Please design the body of a single-use sample tube: 1.5 mL, conical bottom, contents visible, 10 million a year, gamma sterilised. Heights are from the rim, downwards.

- Screw cap: thread 11 x 2 mm, round, 0.55 deep, one right-hand start, first full ridge at 0.55. A cap bead lands on the rim at 9.4 diameter. An 8.7 mm plug lip reaches 3.05 and must be squeezed by 0.2 on diameter at 2.85 and stay clear at its root, entering freely. The skirt ends at 5.65.
- Rack or rotor: the tube hangs on the top of an 11.0 to 11.6 mm hole, pitch 13.5, 41 mm free below. A rotor's pocket also backs the wall and cone.
- A later tie loop, 10.4 bore, 1 mm thick, bevelled inside at the top, snaps on directly under the hanging face.
- A pipette tip, 7 mm at its top, must reach the last drop.

Loads: 1.2 g/mL liquid at 20,000 g; 2.5 bar inside at 100 °C. Storage at -80 °C.

The 11.0 mm hole limits the width, so capacity comes from length: a 10.6 mm barrel, 44 mm overall, holding about 1.8 mL to the brim. Clear, radiation-stable medical polypropylene shows the sample and survives boiling. Injection moulding holds the bore that the lip needs.

The bore is 8.5 mm at 2.8 mm below the rim and flares to 8.9 mm above, so the lip is squeezed at its end and clear at its root. Below, it has 0.5° of draft down to a cone with a small rounded floor, where the last drop gathers. The floor is 1.4 mm thick under the gate.

A 13.0 mm flange starts 6.0 mm below the rim, 0.35 mm clear of the cap. With no help from a rotor's pocket, liquid and tube would pull on the wall beneath it with about 520 N, or 19 MPa over 27.8 mm². An elliptical blend, 0.3 by 0.6 mm, eases that corner and still passes the hole. The ramped 10.8 mm bead leaves a 1.1 mm gap for the loop.

The model, in CadQuery:

```python
"""Tube. Heights are from its tip, upwards; the rim is at 44.0."""

from math import isclose, radians, tan
import cadquery as cq

DRAFT = tan(radians(0.5))  # bore
STEEP_DRAFT = tan(radians(1))  # flange faces
EDGE_R = 0.15
TUBE_H = 44.0
TIP_D, TIP_R = 3.7, 0.7
CONE_D, CONE_H = 10.2, 17.9
BARREL_D, BARREL_H = 10.6, 33.8  # tube 1.5, screw-cap kind: goes into an 11.0 rotor hole
GROOVE_D, GROOVE_R = 10.3, 0.1
BEAD_D, BEAD_Z, BEAD_T, BEAD_RAMP = 10.8, 35.0, 0.5, 0.6  # passes that hole by 0.2
FLANGE_D, FLANGE_Z, FLANGE_T = 13.0, 36.6, 1.4
BLEND_W, BLEND_H = 0.3, 0.6  # under the flange, which shares a rotor's load with the wall and cone in their pocket
FLOOR_D, FLOOR_T, FLOOR_R = 2.4, 1.4, 0.7
BORE_D = 8.5  # where the lip seals; bore and lip are gauged in every cavity to 0.03 each way
MOUTH_D, MOUTH_H, MOUTH_R = 8.9, 2.8, 0.1  # a 4 degree flare: it leads the lip in and clears its stiff root
THREAD_D, THREAD_DEPTH = 11.0, 0.55  # leaves 0.7 of neck wall under the root at the seal
NECK_Z = FLANGE_Z + FLANGE_T
LAND_Z = TUBE_H - MOUTH_H
RIM_D = THREAD_D - 2 * THREAD_DEPTH
NECK_RIDGE_Z = TUBE_H - THREAD_DEPTH  # the bearing flank of the neck's ridge starts here and runs down to the flange


def corner(point):
    """Selects the sketch's vertex at this (radius, height)."""
    return cq.selectors.NearestToPointSelector(point)


def rings(part, d, low, high):
    """The part's circular edges of this diameter, between these heights."""
    return part.edges("%CIRCLE").filter(
        lambda edge: isclose(2 * edge.radius(), d, abs_tol=1e-6)
        and low - 0.01 < edge.Center().z < high + 0.01
    )


def turned(sketch):
    """The sketch of (radius, height), revolved about the tube's axis."""
    return cq.Workplane("XZ").placeSketch(sketch).revolve(360, (0, 0, 0), (0, 1, 0))


# Cone, barrel and threaded neck
tip = (TIP_D / 2, 0)
body = (
    cq.Sketch()
    .polygon([(0, 0), tip, (CONE_D / 2, CONE_H), (BARREL_D / 2, BARREL_H),
              (GROOVE_D / 2, BARREL_H), (GROOVE_D / 2, NECK_Z),
              (THREAD_D / 2, NECK_Z), (THREAD_D / 2, NECK_RIDGE_Z), (RIM_D / 2, TUBE_H), (0, TUBE_H), (0, 0)])
    .vertices(corner(tip))
    .fillet(TIP_R)
)

# Flange, which the tube hangs by, on an elliptical blend
lean = (FLANGE_D - GROOVE_D) / 2 * STEEP_DRAFT
flange_outline = (
    cq.Workplane("XY")
    .moveTo(GROOVE_D / 2 + BLEND_W, FLANGE_Z - BLEND_H)
    .ellipseArc(BLEND_W, BLEND_H, 90, 180, startAtCurrent=False)
    .lineTo(GROOVE_D / 2, NECK_Z)
    .lineTo(THREAD_D / 2, NECK_Z)
    .lineTo(FLANGE_D / 2, NECK_Z - lean)
    .lineTo(FLANGE_D / 2, FLANGE_Z + lean)
    .close()
)
flange = cq.Sketch().face(flange_outline.val()).vertices(">X").fillet(EDGE_R)

# Bead, ramped from below
bead = (
    cq.Sketch()
    .polygon([(GROOVE_D / 2, BEAD_Z - BEAD_RAMP), (BEAD_D / 2, BEAD_Z),
              (BEAD_D / 2, BEAD_Z + BEAD_T), (GROOVE_D / 2, BEAD_Z + BEAD_T),
              (GROOVE_D / 2, BEAD_Z - BEAD_RAMP)])
    .vertices(">X")
    .fillet(GROOVE_R)
)
tube = turned(body).union(turned(flange)).union(turned(bead))

# Roots of shoulder, bead and neck
tube = rings(tube, GROOVE_D, BARREL_H, BEAD_Z + BEAD_T).fillet(GROOVE_R)
tube = rings(tube, THREAD_D, NECK_Z, NECK_Z).fillet(EDGE_R)

# Bore, with a flared mouth
floor = (FLOOR_D / 2, FLOOR_T)
bore = (
    cq.Sketch()
    .polygon([(0, FLOOR_T), floor, (BORE_D / 2 - (LAND_Z - CONE_H) * DRAFT, CONE_H),
              (BORE_D / 2, LAND_Z), (MOUTH_D / 2, TUBE_H), (0, TUBE_H), (0, FLOOR_T)])
    .vertices(corner(floor))
    .fillet(FLOOR_R)
)
tube = tube.cut(turned(bore))
tube = rings(tube, MOUTH_D, TUBE_H, TUBE_H).fillet(MOUTH_R)

result = tube
```
